This part closes the fermenter's neck above a silicone membrane and carries the mixer drive. Datum is its face on the membrane's rim; heights are at mid-stroke.

- **Membrane:** rim 73 mm across. Inside it is a cup of 64 mm bore, whose floor slopes from 14.9 mm below at the wall to 20.9 mm below at the core. At 1 bar it needs backing.
- **Large nut:** presses down at 6 mm, outside a 56 mm opening.
- **Core:** 17.8 mm in diameter, moves 3 mm each way.
- **Air nipple on the core:** 7.8 mm thick, leaves the axis at 14 mm and rises 20° outward.
- **Coupling screw:** level, at 32 mm, 60° clockwise of the nipple from above, inside a 5.6 mm spring.
- **Drive:** stands at 49 mm on a 47 mm flange, with a spigot 29.9 mm wide and 2.5 mm long. Its union nut is M50 x 2, 8 mm deep.

Steamed at 121 °C; 200 a year.

The head has to back the membrane, let the core move and hold the drive true above it. PPSU withstands repeated steaming, and nearly every face is round, so it is turned; only two slots are milled.

At 1 bar the membrane pushes up with 0.1 × π × 33.5² = 353 N. A 63.6 mm nose reaches 15 mm down into the cup to catch it. In normal running the cup's floor stays over 2 mm clear, even at the top of the stroke. A 6 mm flange passes the force to the nut.

The core runs in an 18 mm bore, 0.1 mm clear all round. Its nipple needs a slot 9 mm wide and 22 mm high, because it both slopes and travels 6 mm. The coupling screw gets one of 7 x 16 mm.

On top, a recess of 30 mm centres the drive. The tower is 44 mm thick, less than the root of the M50 x 2 thread, so the threading tool runs out freely.

CAD program (FreeCAD, mm):

```python
"""Head."""

import FreeCAD as App
import Part
from FreeCAD import Vector

RIM_Z = 432
NECK_R = 36.5
HEAD_Z, HEAD_H, UNION_THREAD, CORE_BORE = RIM_Z + 2, 49, (50, 2), 18
CORE_Z = 413
COUPLING_Z = 53
COUPLING_TURN = -60


def turn(*points):
    """A solid of revolution about Z through (radius, z) points."""
    corners = [Vector(u, 0, v) for u, v in points]
    face = Part.Face(Part.makePolygon(corners + corners[:1]))
    return face.revolve(Vector(0, 0, 0), Vector(0, 0, 1), 360)


def slot(length, width, depth):
    """An upright slot, centred on the origin and running along +X."""
    w, h = width / 2, (length - width) / 2
    edges = [
        Part.LineSegment(Vector(0, w, -h), Vector(0, w, h)).toShape(),
        Part.Arc(Vector(0, w, h), Vector(0, 0, h + w), Vector(0, -w, h)).toShape(),
        Part.LineSegment(Vector(0, -w, h), Vector(0, -w, -h)).toShape(),
        Part.Arc(Vector(0, -w, -h), Vector(0, 0, -h - w), Vector(0, w, -h)).toShape(),
    ]
    return Part.Face(Part.Wire(edges)).extrude(Vector(depth, 0, 0))


HEAD_SLOTS = [(0, 20, 22, 9), (COUPLING_TURN, CORE_Z + COUPLING_Z - HEAD_Z, 16, 7)]  # direction, height, length, width

r = UNION_THREAD[0] / 2
head = turn((CORE_BORE / 2, -15), (12, -15), (29, -13), (31.8, -10.5), (31.8, 0), (NECK_R, 0), (NECK_R, 6), (22, 6), (22, HEAD_H - 8), (r, HEAD_H - 8), (r, HEAD_H - 1.3), (r - 1.3, HEAD_H),
            (15, HEAD_H), (15, HEAD_H - 3), (CORE_BORE / 2, HEAD_H - 3))
for way, z, length, width in HEAD_SLOTS:
    cutter = slot(length, width, r)
    cutter.Placement = App.Placement(Vector(0, 0, z), App.Rotation(Vector(0, 0, 1), way))
    head = head.cut(cutter)

result = head
Part.show(result)
```
